A laboratory robot's gripper has two racks that move its fingers in opposite directions, and this gear drives both. Their pitch lines run 7.2 mm to each side of the shaft's axis. The racks are 8 mm high, and their teeth will be cut to suit yours.

The motor's shaft has a 6 mm seat, 7 mm long, between an 8 mm shoulder and a circlip. A key 2 mm wide stands 0.8 mm out of it. Peak torque is 3.6 Nm, shared by the racks. Each finger travels 25 mm, so the gear never makes a full turn but works the same teeth over and over.

It sits outside the motor's seal, greased but exposed to splashes and wiping. The body leaves a 17 mm round opening for it. One per gripper, 4,000 a year.

The pitch diameter is fixed at 14.4 mm. I divide it into 18 teeth of module 0.8. At a 20° pressure angle that count just avoids undercut, and the 16 mm tip diameter clears the opening by 0.5 mm all round.

Each rack takes 3.6 / 2 / 0.0072 = 250 N. Over the 7 mm width that bends a tooth with about 145 MPa. The same teeth carry every grip and water reaches them, so I choose 420 stainless steel, which hardens and resists rust.

The gear fills the seat between shoulder and circlip. Its keyway reaches 4 mm from the axis and leaves about 2 mm of metal under the teeth. The teeth are thinned by 0.06 mm, so that two racks at once cannot jam it.

The blank is turned, the keyway broached and the teeth hobbed. After hardening, the bore is ground to run true, and the part is passivated.

CAD program (build123d, mm):

```python
"""Pinion."""

import math
from functools import cache
from build123d import *

MODULE, PINION_TEETH, PINION_WIDTH, BACKLASH, PINION_BORE, PINION_KEY = 0.8, 18, 7, 0.06, 3, 2
PINION_R = MODULE * PINION_TEETH / 2


def polar(radius, angle):
    return radius * math.cos(math.radians(angle)), radius * math.sin(math.radians(angle))


@cache
def make_pinion():
    pressure = math.radians(20)
    base, root, tip = PINION_R * math.cos(pressure), PINION_R - 1.25 * MODULE, PINION_R + MODULE

    def half_angle(radius):
        roll = math.acos(base / radius)
        return math.degrees((math.pi * MODULE / 2 - BACKLASH) / 2 / PINION_R + math.tan(pressure) - pressure - math.tan(roll) + roll)

    radii = [base + (tip - base) * share for share in (0, 0.15, 0.5, 1)]
    with BuildPart() as pinion:
        with BuildSketch() as tooth:
            with BuildLine():
                flanks = [Spline(*[polar(r, side * half_angle(r)) for r in radii]) for side in (1, -1)]
                Line(flanks[0] @ 1, flanks[1] @ 1)
                Polyline(flanks[0] @ 0, (0, 0), flanks[1] @ 0)
            one = make_face(mode=Mode.PRIVATE)
            Circle(root)
            with PolarLocations(0, PINION_TEETH):
                add(one)
            Circle(PINION_BORE, mode=Mode.SUBTRACT)
            Rectangle(PINION_BORE + 1, PINION_KEY, align=(Align.MIN, Align.CENTER), mode=Mode.SUBTRACT)
        extrude(tooth.sketch, PINION_WIDTH)
    return pinion.part


result = make_pinion()
```
